Behind its control screen, a robot cell has a narrow fence panel through which the operator should see the arm at work, safe from swarf and coolant. The panel's steel frame is 450 mm wide between two posts, its uprights are 30 mm wide, and it ends 1,940 mm above the floor; M4 threads with flat heads, which stand 1 mm proud of the frame, wait at 150 mm to each side of the middle, at heights of 62, 1,005 and 1,930 mm. The workshop's temperature swings by some 15 degrees either way from the day of fitting, and 150 are needed a year.

Clear polycarbonate, 4 mm thick, takes knocks that would break glass or acrylic. Outline and holes are routed from sheet on a vacuum table, with the protective film left on.

The pane measures 420 × 1,898 mm. It covers 15 mm of each upright and stays 15 mm clear of the posts. The flat heads hold it 1 mm off the frame, so a slit of 1 mm stays along the sides: the overlap stops swarf and splashes from flying straight through, but it isn't a seal. It reaches from 42 mm above the floor to the top of the frame. Corners have a 5 mm radius.

Heat decides the holes. Polycarbonate grows about 0.055 mm per metre and degree more than steel. Between two screws 943 mm apart, 15 degrees make 0.8 mm. The six holes are 6 mm for M4 screws, which gives 1 mm either way, so the pane can slide under its washers and doesn't buckle or crack at a hole, as long as the screws aren't tight. At 1 N m a pair of them grips the pane with some 500 N, and between two rows it bows at less than 250 N. So each screw is turned back a quarter turn once its washer touches, and has a nylon patch on its thread to keep it there.

The model, in CadQuery:

```python
"""Pane, laid flat: x counts from the panel's middle, and y is the height above the floor."""

import cadquery as cq

INNER_X = 250
FENCE_H = 1940
POST = 50
UPRIGHT_W = 30
FRAME = 20
KICK_H = 100
PANEL_LOW = 12
MID_RAIL = 1005
PANE = 4
PANE_SCREWS = 300

CENTRE_W = 2 * INNER_X - POST
TOP_Z = FENCE_H - FRAME / 2
KICK_Z = PANEL_LOW + KICK_H / 2
PANE_HOLES = [(side * PANE_SCREWS / 2, z) for side in (-1, 1) for z in (KICK_Z, MID_RAIL, TOP_Z)]
PANE_LOW = KICK_Z - 20

pane = (
    cq.Workplane("XY", origin=(0, PANE_LOW, 0))
    .box(CENTRE_W - UPRIGHT_W, FENCE_H - PANE_LOW, PANE, centered=(True, False, False))
    .edges("|Z")
    .fillet(5)
    # pane screws, with room to expand
    .faces(">Z")
    .workplane(origin=(0, 0, PANE))
    .pushPoints(PANE_HOLES)
    .hole(6)
)

result = pane
```
